A drone's granule spreader is metered by a plate that turns over two openings in the hopper's floor. Design the plate; 20,000 a year.

Datum: the spreader's axis.
- Floor openings: opposite each other, at 0° and 180°, each 58° wide, with corners at 28 and 62 mm radius. The inner edge is straight, and its middle lies 24.5 mm from the axis.
- The plate turns on a 28 mm round boss and has 3.4 mm of height between floor and throat.
- A felt ring, 130 to 139 mm in diameter, seals on each face.
- Drive: a 26-tooth pinion, module 1.5, 20° pressure angle, 97.5 mm from the axis at −105°. Travel is 64° from open to shut, anticlockwise from above; torque at the plate is up to 6 N m.
- Shut, no granules may leak. Part-open positions must repeat.
- Abrasive, corrosive fertiliser, with washing.

In 3.4 mm of height, valve plate and gear have to be one flat piece. I blank it from 1.5 mm hard-rolled 301, which resists both wear and fertiliser. One compound die cuts rim, teeth and openings together, so they stay true to each other.

The plate is 144 mm across, which carries it past the 139 mm felt rings. Its 28.4 mm hole runs on the boss. Two openings match those in the floor. After 64° of travel the 58° openings are covered with 6° to spare, about 3 mm at the inner radius.

The pinion's distance gives a 104-tooth wheel, a 4:1 reduction. The travel uses 18.5 teeth, so I cut only 24 and leave the rest of the rim plain. At 6 N m the tooth force is 77 N, which bends a 1.5 mm thick tooth with about 80 MPa. That is low for this steel.

The model, in build123d:

```python
"""Gate."""

from math import acos, cos, degrees, hypot, pi, radians, sin, tan
from build123d import *

OUTLET_R = (28, 62)
OUTLET_ANGLE = 58
GATE_T = 1.5
GATE_R = 72
MODULE = 1.5
GATE_TEETH = 104
BACKLASH = 0.2
SERVO_HEADING = -105
CUT = Mode.SUBTRACT


def polar(r, angle):
    return r * cos(radians(angle)), r * sin(radians(angle))


def outline(points, r=0, grow=0):
    """A polygon with rounded corners."""
    points = [tuple(p) for p in points]
    if sum(a[0] * b[1] - a[1] * b[0] for a, b in zip(points, points[1:] + points[:1])) < 0:
        points.reverse()
    with BuildSketch() as sketch:
        Polygon(*points, align=None)
        if r:
            fillet(sketch.vertices(), r)
        if grow:
            offset(amount=grow)
    return sketch.sketch


def gear_flanks(teeth, numbers):
    """Points round the given involute teeth, 20 degrees; tooth 0 lies on +x."""
    pitch_r = MODULE * teeth / 2
    base_r = pitch_r * cos(radians(20))
    roll = lambda r: tan(acos(min(base_r / r, 1))) - acos(min(base_r / r, 1))
    half = lambda r: degrees((pi * MODULE - BACKLASH * 2) / 4 / pitch_r + roll(pitch_r) - roll(r))
    radii = [pitch_r + MODULE * k for k in (-1.25, -0.6, 0, 0.5, 1)]
    return [polar(r, 360 * n / teeth + s * half(r)) for n in numbers for s in (-1, 1) for r in radii[::-s]]


def outlet_points(heading):
    steps = [heading + OUTLET_ANGLE * k / 4 for k in range(-2, 3)]
    return [polar(OUTLET_R[0], steps[0]), *(polar(OUTLET_R[1], a) for a in steps), polar(OUTLET_R[0], steps[-1])]


GATE_HOLE = 28.4


def gate_points():
    """The gate's rim, with a toothed sector; tooth 0 points at the pinion when the gate is open, so +x here is the spreader's -105 degrees."""
    teeth = gear_flanks(GATE_TEETH, range(-21, 3))
    return [*teeth, *(polar(GATE_R, a) for a in range(12, 284, 4))]


with BuildPart() as gate:
    with BuildSketch():
        Circle(GATE_R)
        rim = gate_points()
        add(outline([(0, 0), rim[-1], *(p for p in rim if hypot(*p) > GATE_R + 1), polar(GATE_R, 12)]))
        Circle(GATE_HOLE / 2, mode=CUT)
        for heading in (0, 180):
            add(outline(outlet_points(heading - SERVO_HEADING), 2), mode=CUT)
    extrude(amount=GATE_T)

result = gate.part
```
